A robot's battery stands on edge on an aluminium plate in its trunk: a soft pack 104 mm long, 22 mm wide and 62 mm high, 290 g, on a 2 mm rubber mat. A strap over its middle holds it down. Design what keeps its two ends in place, one piece at each end, four a year.

Students change the pack often, by dropping it in from above, partly blind among cables. Packs of this type come up to 1 mm over their size, and their foil must not be cut or pinched. Foam tape round the pack's foot takes up any looseness.

The plate has M2.5 threads, 57 mm from the pack's middle along its length and 6.5 mm either side of its centre line. Screws go in from above.

Reckon with 14 N endways, which is five times the pack's weight, when the tether catches a fall.

A low cup round the pack's foot locates it, and a post behind the end keeps it from tipping. Both are one ABS print, made standing on the base without support.

The cup is 8 mm high and 24 mm wide inside, and its end stands 53 mm from the pack's middle. That leaves 1 mm on each side for an oversize pack. Its side walls are 2.5 mm thick and reach 3 mm along the pack.

For dropping the pack in blind, the cup's rim slopes outward by 1.5 mm, and the post's top leans back by 3 mm over 6 mm of height. To spare the foil, the two side edges of the post's top are rounded by 2.5 mm. That alone isn't enough: it leaves sharp the edges that face the pack, up the post's front and across its top, and also the cup's rim and the ends of its side walls. They can cut the foil of a pack that is dropped in askew. So these edges are rounded too, by 1 mm on the post and 0.5 mm on the cup. The post's front stands 0.1 mm behind the cup's end, so that its rounded edges run out on the rim's slope.

The post is 8 mm wide, 7.9 mm deep and 34 mm high. With 14 N at its top, 26 mm above the cup, it bends with 0.36 N m, or about 4.5 MPa with its front edges rounded, which printed ABS stands even across its layers.

Two 2.9 mm holes beside the post take the screws, within reach of a driver from above.

The model, in CadQuery:

```python
"""Battery clip."""

import cadquery as cq

CLEAR = {2: 2.4, 2.5: 2.9, 3: 3.4, 4: 4.5}
BATTERY_X = (3, 25)
BATTERY_L = 104
CLIP_WALL, CLIP_DEPTH, CLIP_LIP, CLIP_BASE, CLIP_POST, CLIP_SCREWS_X = 2.5, 9, 3, 8, (8, 34), 6.5
CLIP_PLAY, CLIP_LEAD_IN, CLIP_POST_LEAD_IN = 1, 1.5, (3, 6)     # a soft pack is up to 1 mm over its size
CLIP_ROUND = 1, 0.5             # edges that the pack's foil can touch: on the post, on the cup

CLIP_HOLES = [(s * CLIP_SCREWS_X, (BATTERY_L + CLIP_PLAY + CLIP_DEPTH) / 2) for s in (-1, 1)]


def make_battery_clip():
    """Keeps one end of the battery in place, while the strap holds it down on its rubber mat; the origin is under the battery's middle."""
    w, end, back = BATTERY_X[1] - BATTERY_X[0] + 2 * CLIP_PLAY, BATTERY_L / 2 + CLIP_PLAY, BATTERY_L / 2 + CLIP_DEPTH
    front = end + 0.1  # the post's rounded edges run out on the rim's slope
    post = (
        cq.Workplane("YZ")
        .workplane(offset=-CLIP_POST[0] / 2)
        .polyline([
            (front, 0),
            (back, 0),
            (back, CLIP_POST[1]),
            (front + CLIP_POST_LEAD_IN[0], CLIP_POST[1]),
            (front, CLIP_POST[1] - CLIP_POST_LEAD_IN[1]),
        ])
        .close()
        .extrude(CLIP_POST[0])
        .edges("|Y").edges(">Z").fillet(2.5)
        .edges()
        .filter(lambda e: e.Center().z > 1 and e.Center().y < front + CLIP_POST_LEAD_IN[0] + 0.5)
        .fillet(CLIP_ROUND[0])
    )

    tip = BATTERY_L / 2 - CLIP_LIP
    outer = w / 2 + CLIP_WALL
    wide, long, slant = w + 2 * CLIP_LEAD_IN, 2 * (end + CLIP_LEAD_IN), 1.2 * CLIP_LEAD_IN
    slope = (  # the rim's slope
        cq.Workplane("XY")
        .wedge(wide, 2 * CLIP_LEAD_IN, long, slant, slant, wide - slant, long - slant)
        .rotate((0, 0, 0), (1, 0, 0), -90)
        .translate((0, 0, CLIP_BASE - CLIP_LEAD_IN))
    )
    clip = (
        cq.Workplane("XY")
        .polyline([
            (-outer, tip), (-w / 2, tip), (-w / 2, end), (w / 2, end),
            (w / 2, tip), (outer, tip), (outer, back), (-outer, back),
        ])
        .close()
        .extrude(CLIP_BASE)
        .cut(slope)
        .edges()
        .filter(lambda e: e.Center().z > 1 and e.Center().y < back - 1
                and (e.Center().y < tip + 1 or e.Center().z > CLIP_BASE - 1))
        .fillet(CLIP_ROUND[1])  # the rim, and the ends of the side walls
    )
    holes = cq.Workplane("XY").pushPoints(CLIP_HOLES).circle(CLEAR[2.5] / 2).extrude(CLIP_BASE)
    return clip.union(post).cut(holes)


result = make_battery_clip()
```
